We need a housing for the air controls of a glass handler, open at the rear for service. The datum is the middle of its front wall's outer face: x right, y up, z rearward.

M8 bolts hold it to the column at x ±165, y −120 and 150. The 540 × 304 mm valve panel is centred at y 15, with its working face at z 17.5; more M8 screws sit at x ±255, same heights. Tubes rise 132 mm from that face.

Through the roof, at z 70: 12 mm fittings at x −235 and −55, 22 mm at 36, 139 and 245, 32 mm at −160 and 192. Their necks reach 12 mm inside. A 6 kg tank hangs below on M8 bolts at x ±175, z 65 and 109; its foot lies against the floor over x ±193, z 52 to 122. A 20 mm gland enters the left wall at y 30, z 53.5. A drain tube leaves through a 10 mm grommet hole in the floor at x −268, z 53.5. Two M5 screws hold the gauge on the roof at x −90 and −20, z 70, and the lid's upper screws need self-clinching M5 nuts in the roof at x ±235, z 143. Exhaust air and a buzzer need a way out, sheltered from rain. 60 a year.

One sheet can make the wall against the column and all four sides, so I fold a tray from 1.5 mm DC01. Every hole is laser-cut in the flat, and the brake needs no tool made for this part at 60 a year. It does need a sectioned punch with 250 mm free below a ram 60 mm thick: while the last two walls are bent, their neighbours' edges slope up past it at 45°. They are 155 × √2 = 219 mm high at the punch's middle, and half the ram's thickness, 30 mm, higher at the ram's face.

- **Depth, 155 mm:** the highest tube reaches 17.5 + 132 = 149.5 mm.
- **Width, 580 mm:** this leaves 18.5 mm on either side of the panel.
- **Height, 390 mm:** 26.5 mm stays free above the panel for the necks and nuts of the roof fittings.

The bends have a 2 mm inside radius, with a small relief at each corner. Above the bends the walls meet with narrow gaps. Left open, the two upper corners would let rain in: each relief leaves a hole of about 5.5 mm at the roof's front edge, and a slit of 0.4 mm runs rearward from it. So I have both closed from inside with polyurethane sealant, over the full 155 mm, after painting and before the panel is in the way.

The floor has 55 exhaust holes of 8 mm, in five rows. The tank's foot covers most of the rear three rows, which leaves the front two: 22 holes, about 1,100 mm² in all. Facing down, they let out air and sound but keep falling rain out.

CAD program (CadQuery, mm):

```python
"""Cabinet."""

import cadquery as cq

COLUMN_REAR_Y = -115
RAIL_SECTION = (60, 40, 4)  # deep, high, wall
RAIL_Z = (705, 975)
CABINET = (580, 390, 155)  # wide, high, deep
CABINET_Z = 825
SHEET_T, SHEET_R = 1.5, 2
CORNER_GAP, CORNER_RELIEF = 0.3, 2  # after painting, the two upper corners are closed from inside with polyurethane sealant
LID_SCREW_X = 235
LID_TOP_SCREW_IN = 12
CLINCH_D = 6.4  # for self-clinching nuts M5
CABINET_BOLT_X, PANEL_SCREW_X = 165, 255
PANEL = (540, 304, 6)
PANEL_GAP = 10
INLET_Z, INLET_OUT = 855, 36  # the air inlet: height, and distance from the panel
GLAND_D = 20
DRAIN_X = -268
GROMMET_D = 10
EXHAUST_D, EXHAUST_PITCH, EXHAUST_OUT = 8, 14, 54  # holes in the floor let out the exhaust air and the buzzer's sound
ROOF_Y = -245
ROOF_FITTINGS = {  # x, hole
    "sense": (-235, 12), "pilot": (-160, 32), "gauge": (-55, 12), "beacon": (36, 22), "lift": (139, 22), "head": (192, 32), "block": (245, 22),
}
GAUGE_SCREW_PITCH = 70
TANK_AT = (-262, 505)
TANK_FOOT_X = 175
TANK_BOLT_PITCH = 44

SIDES = (-1, 1)
CABINET_Y = COLUMN_REAR_Y - RAIL_SECTION[0]
LID_TOP_SCREW_Y = CABINET_Y - CABINET[2] + LID_TOP_SCREW_IN
PANEL_Y = CABINET_Y - SHEET_T - PANEL_GAP
INLET_Y = PANEL_Y - PANEL[2] - INLET_OUT
TANK_BOLTS = [(s * TANK_FOOT_X, TANK_AT[0] + k * TANK_BOLT_PITCH / 2) for s in SIDES for k in SIDES]
CABINET_BOLTS, PANEL_SCREWS = ([(s * x, z) for s in SIDES for z in RAIL_Z] for x in (CABINET_BOLT_X, PANEL_SCREW_X))


def channel(along, out, depth):
    """A sheet along x with two opposite rims folded up; above the bends the rims are longer."""
    bend = SHEET_R + SHEET_T
    low = bend + CORNER_RELIEF
    upright = (True, True, False)
    inside = (
        cq.Workplane("XY", origin=(0, 0, SHEET_T))
        .box(along, out - 2 * SHEET_T, depth, centered=upright)
        .edges("|X and <Z").fillet(SHEET_R)
    )
    piece = (
        cq.Workplane("XY")
        .box(along - 2 * low, out, depth, centered=upright)
        .edges("|X and <Z").fillet(bend)
        .cut(inside)
    )
    for s in SIDES:
        rim = cq.Workplane("XY").box(along - 2 * (SHEET_T + CORNER_GAP), SHEET_T, depth - low, centered=upright)
        piece = piece.union(rim.translate((0, s * (out - SHEET_T) / 2, low)))
    return piece


def tray(w, h, depth):
    """A sheet with four rims folded up; above their bends the rims meet corner to corner."""
    return channel(w, h, depth).union(channel(h, w, depth).rotate((0, 0, 0), (0, 0, 1), 90))


def cabinet_holes():
    """Holes (diameter, along the wall, rearward from the front wall) in the roof, the floor and the left wall, and (diameter, x, y) in the front wall, which is the tray's back."""
    roof = [(d, x, CABINET_Y - ROOF_Y) for x, d in ROOF_FITTINGS.values()]
    roof += [(5.5, ROOF_FITTINGS["gauge"][0] + s * GAUGE_SCREW_PITCH / 2, CABINET_Y - ROOF_Y) for s in SIDES]
    roof += [(CLINCH_D, s * LID_SCREW_X, CABINET_Y - LID_TOP_SCREW_Y) for s in SIDES]
    floor = [(9, x, CABINET_Y - y) for x, y in TANK_BOLTS] + [(GROMMET_D, DRAIN_X, CABINET_Y - INLET_Y)]
    floor += [(EXHAUST_D, i * EXHAUST_PITCH, EXHAUST_OUT + j * EXHAUST_PITCH) for i in range(-5, 6) for j in range(-2, 3)]
    left = [(GLAND_D, INLET_Z - CABINET_Z, CABINET_Y - INLET_Y)]
    back = [(9, x, z - CABINET_Z) for x, z in CABINET_BOLTS + PANEL_SCREWS]
    return roof, floor, left, back


def make_cabinet():
    w, h, depth = CABINET
    roof, floor, left, back = cabinet_holes()
    cabinet = tray(w, h, depth)
    walls = [
        ("XZ", (0, h / 2, 0), roof),
        ("XZ", (0, -h / 2, 0), floor),
        ("YZ", (-w / 2, 0, 0), left),
        ("XY", (0, 0, 0), back),
    ]
    for plane, origin, holes in walls:
        drills = cq.Workplane(plane, origin=origin).workplane(offset=-SHEET_T)
        for d, x, y in holes:
            drills = drills.moveTo(x, y).circle(d / 2)
        cabinet = cabinet.cut(drills.extrude(2 * SHEET_T, combine=False))
    return cabinet


result = make_cabinet()
```
